This hatch closes the payload bay in the belly of a drone while a 120 mm round camera passes down through it by 90 mm. The belly opening is 164 mm wide and 218 mm long, with 4 mm corners, in a gently curved 0.4 mm skin. Taking the camera's axis as datum, the opening runs from 114 mm behind to 104 mm ahead. A frame inside offers a ledge 0.5 mm below the outer surface, 4 mm wide at the sides and 10 mm at the ends, with M3 inserts 52 mm either side of the centreline, 109 mm behind and 99 mm ahead. It meets a 25 m/s airflow, rain and stones; crews remove it to change payloads. Sixty a year.

The hatch has to follow a curved belly and sit in a stepped frame, and 60 a year won't pay for a mould. Printed nylon powder gives both shapes without tooling and survives stones.

Over the ledge there is only 0.5 mm of depth, so I let the hatch stand 0.6 mm proud, which makes its rim 1.1 mm thick. Inside the frame it thickens to 2.1 mm. That pad clears the ledge's opening by 0.5 mm all round; the rim, with 0.4 mm in the skin's opening, touches first and locates the hatch before the screws go in.

The camera's hole is 128 mm, 4 mm clear of the ball on every side for sway. It leaves about 18 mm of hatch on either side, which is the narrowest place and the reason for the thicker middle. Four 3.4 mm holes take M3 screws at the ends, where the ledge is wide: the rear two 52 mm either side of the centreline, the front two 42 mm. With all four at 52 mm the hatch would also go on back to front: its outline is symmetrical, but the camera's hole lies 5 mm ahead of its middle. Turned round, the hole would sit 10 mm too far back, and the camera would run 6 mm into its edge on the way down. With the front pair closer, every hole of a turned hatch misses its insert by 10 mm, so it can't be screwed on. I ask the frame's designer to move the two front inserts in from 52 to 42 mm to match, and to mark that end as the front, so that the frame isn't bonded in back to front either. The outline is 0.4 mm smaller than the opening all round, so it lifts out by hand.

CAD program (build123d, mm):

```python
"""Belly hatch. Closes the payload bay round the camera's way out.

x runs to the right, y ahead and z up. The camera's axis stands at x = 0, y = 395; the belly's underside lies at about z = 165.
"""

import math
from bisect import bisect
from functools import cache
from itertools import accumulate
from build123d import *

BOND = 0.1  # glue line
SEAM = 0.5  # gap between panels that come apart
SHELL = 1.5
CLEAR = {2.9: 3.2, 3: 3.4, 4: 4.5, 5: 5.5, 6: 6.6}  # ISO 273 clearance holes
COVER_PROUD = 0.6
LEDGE_END = 10
LEDGE_SIDE = 2
WINDOW_R = 4
HULL_Z = 300
HULL_WALL = 0.4
DRAFT = 1.5
TAIL_Y, NOSE_Y, HULL_ROWS = -500, 1060, 32
HULL = [  # y, half width, bottom, top, fullness above, fullness below
    (-540, 93, 258, 534, 3.2, 2.5), (TAIL_Y, 100, 238, 534, 3.4, 2.6), (-400, 114, 201, 534, 3.8, 2.9), (-300, 125, 181, 534, 4, 3.1),
    (-200, 134, 170, 534, 4, 3.2), (0, 144, 165, 535, 4, 3.2),
    (250, 146, 165, 542, 4, 3.2), (480, 142, 165, 552, 4, 3.2), (620, 137, 167, 545, 3.7, 3.2), (760, 129, 175, 520, 3.4, 3.1),
    (900, 115, 200, 478, 3.2, 2.9), (990, 100, 222, 440, 2.9, 2.7), (NOSE_Y, 83, 240, 403, 2.6, 2.5), (1100, 70, 251, 378, 2.4, 2.4)]
BELLY_HATCH = ((-82, 82), (281, 499))  # under the payload bay: x, y
BELLY_SCREW_IN = (30, 40)  # from the opening's sides, behind and ahead; they differ, so that a turned hatch can't be screwed on
CAMERA_Y = 395
CAMERA_D = 120
LOW = (Align.CENTER, Align.CENTER, Align.MIN)


def rounded(x, y, radius):
    """A rectangle between limits, with round corners."""
    with BuildSketch() as sketch:
        with Locations((sum(x) / 2, sum(y) / 2)):
            RectangleRounded(abs(x[1] - x[0]), abs(y[1] - y[0]), radius)
    return sketch.sketch


def inset(limits, by):
    return min(limits) + by, max(limits) - by


def fairing_section(y, half, z0, z1, powers, mid, side, skirt=0):
    """The outline across Y: a superellipse above and another below the widest line, each with its draft.
    With skirt: the upper one alone, which swings out by the belly's wall and follows the belly so far down."""
    edges, slope, out = [], math.tan(math.radians(DRAFT)), (HULL_WALL + BOND) * bool(skirt)
    for high, power in zip((z1 - mid, z0 - mid), powers):
        lean = slope * abs(high)
        turns = [k * math.pi / 400 for k in range(401)]
        rise = [abs(math.sin(t)) ** (2 / power) if 0 < k < 400 else 0 for k, t in enumerate(turns)]
        fine = [((half - lean * r) * math.copysign(abs(math.cos(t)) ** (2 / power), math.cos(t)), mid + high * r) for t, r in zip(turns, rise)]
        run = [0, *accumulate(math.dist(a, b) for a, b in zip(fine, fine[1:]))]
        spots = [(bisect(run, s := run[-1] * k / 16) - 1, s) for k in range(1, 16)]
        points = [(half + out, mid), *([a + (b - a) * (s - run[i]) / (run[i + 1] - run[i]) for a, b in zip(fine[i], fine[i + 1])] for i, s in spots), (-half - out, mid)]
        ways = [Vector(-lean, 0, way * high).normalized() * (run[-1] / 16) for way in (1, -1)]
        edges.append(Edge.make_spline([Vector(x, y, z) for x, z in points], ways, parameters=list(range(17)), scale=False))
    if skirt:
        corners = [(s * (half + out - down * slope), y, mid - down) for s in (-1, 1) for down in (skirt, 0)[::s]]
        return Wire([edges[0], *(Edge.make_line(a, b) for a, b in zip(corners, corners[1:]))])
    return Wire([edges[0], Edge.make_line((-half, y, mid), (half, y, mid))] if side else edges)


def even(rows, count):
    """Rows at even steps, on curves that pass through the given ones and never overshoot them."""
    steps = [math.hypot(b[0] - a[0], max(abs(v - u) for u, v in zip(a[1:4], b[1:4]))) for a, b in zip(rows, rows[1:])]
    rates = [[(v - u) / h for u, v in zip(a, b)] for a, b, h in zip(rows, rows[1:], steps)]
    slopes = [rates[0], *([2 * p * q / (p + q) if p * q > 0 else 0 for p, q in zip(a, b)] for a, b in zip(rates, rates[1:])), rates[-1]]
    for i in range(count):
        s, k = i * sum(steps) / (count - 1), 0
        while k < len(steps) - 1 and s > steps[k]:
            s, k = s - steps[k], k + 1
        t, h = s / steps[k], steps[k]
        yield [(1 + 2 * t) * (1 - t) ** 2 * a + t * (1 - t) ** 2 * h * p + t * t * (3 - 2 * t) * b + t * t * (t - 1) * h * q for a, b, p, q in zip(rows[k], rows[k + 1], slopes[k], slopes[k + 1])]


def fairing(rows, mid, wall=0, dome=0, side=0, count=24, skirt=0):
    """A smooth body along Y through rows (y, half width, bottom, top, fullness above, below). With wall: the room inside it.
    dome: the depth of a round front end. side=1: only what lies above mid."""
    rows = [list(r) for r in rows]
    if dome:
        y, half, z0, z1, *powers = rows.pop()
        rows += [[y - dome + dome * math.sqrt(1 - f * f), half * f, mid + (z0 - mid) * f, mid + (z1 - mid) * f, *powers] for f in (1, 0.97, 0.92, 0.85, 0.75, 0.6, 0.45, 0.3, 0.15)]
    rows = list(even(rows, count))
    if wall:
        near = [(rows[max(k - 1, 0)], rows[min(k + 1, count - 1)]) for k in range(count)]
        slopes = [[math.atan2(abs(b[i] - a[i]), b[0] - a[0]) for i in (1, 2, 3)] for a, b in near]
        back = [wall * math.sin(s[0]) * (bool(dome) and k > 0) for k, s in enumerate(slopes)]
        steps = [[wall / math.cos(a) - b * math.tan(a) for a in s] for s, b in zip(slopes, back)] if not dome else [[wall * max(math.cos(s[0]), 0.3)] * 3 for s in slopes]
        rows = [[r[0] - b, r[1] - d[0], r[2] + d[1], r[3] - d[2], *r[4:]] for r, d, b in zip(rows, steps, back)]
        rows[0][0] -= 0.2
        rows[-1][0] += 0.2 * (not dome)
    return Solid.make_loft([fairing_section(*r[:4], r[4:], mid - bool(side and wall), side, skirt) for r in rows])


@cache
def hull(wall=0):
    return fairing(HULL, HULL_Z, wall, count=HULL_ROWS)


def on_hull(start, way, form=hull):
    """The place where a line from inside leaves the fuselage, with z pointing out of it."""
    point, normal = form().find_intersection_points(Axis(start, way))[-1]
    return Plane(point, x_dir=Vector(0, 1, 0) - normal * normal.Y, z_dir=normal).location


CAMERA_HOLE = CAMERA_D + 8


@cache
def belly_screws():
    return [on_hull((x, y, HULL_Z), (0, 0, -1)) * Pos(0, 0, COVER_PROUD) for y, side in zip(inset(BELLY_HATCH[1], LEDGE_END / 2), BELLY_SCREW_IN) for x in inset(BELLY_HATCH[0], side)]


def belly_patch(x, y, outer, inner):
    """A piece of the belly between two depths under its surface."""
    column = Solid.extrude(rounded(x, y, WINDOW_R).face(), (0, 0, HULL_Z - 50))
    return (hull(outer) & column).cut(hull(inner))


with BuildPart() as hatch:
    add(belly_patch(*[inset(limits, 0.4) for limits in BELLY_HATCH], -COVER_PROUD, HULL_WALL + BOND))
    add(belly_patch(inset(BELLY_HATCH[0], 2 * LEDGE_SIDE + SEAM), inset(BELLY_HATCH[1], LEDGE_END + SEAM), 0, SHELL))  # thicker inside the frame
    with Locations((0, CAMERA_Y, 0)):
        Cylinder(CAMERA_HOLE / 2, HULL_Z, align=LOW, mode=Mode.SUBTRACT)
    with Locations(*belly_screws()):
        Cylinder(CLEAR[3] / 2, 8, mode=Mode.SUBTRACT)

result = hatch.part
```
